Fitters must be able to read an air slide's type and date years after it was built, on a machine where oily hands touch it. The marking goes on the flat anodised top face, in a free area 55 mm long and 23 mm wide between two air fittings, a switch track and the mounting holes, and it must not stand up enough to catch a sleeve; 500 are needed a year.

A printed film suits text that changes with type and date, where engraving would cut through the anodised coat. PET stands oil and wiping.

The label is 28 x 19 mm, so it lies well inside the 55 x 23 mm area and can be placed by eye. At 0.2 mm thick it has no edge worth catching. Its corners are rounded to 1.5 mm, because square corners are the first to lift. It is cut from film and stuck on last, after the slide has been handled and greased. Adhesive does not hold on grease, so the top face is first wiped clean with isopropyl alcohol and left to dry.

CAD program (build123d, mm):

```python
"""Type label."""

from build123d import *

LABEL_T, LABEL_R = 0.2, 1.5
TYPE_LABEL = (28, 19)
size = TYPE_LABEL
thickness = LABEL_T
corner = LABEL_R

with BuildPart() as film:
    with BuildSketch():
        RectangleRounded(*size, corner)
    extrude(amount=thickness)

result = film.part
```
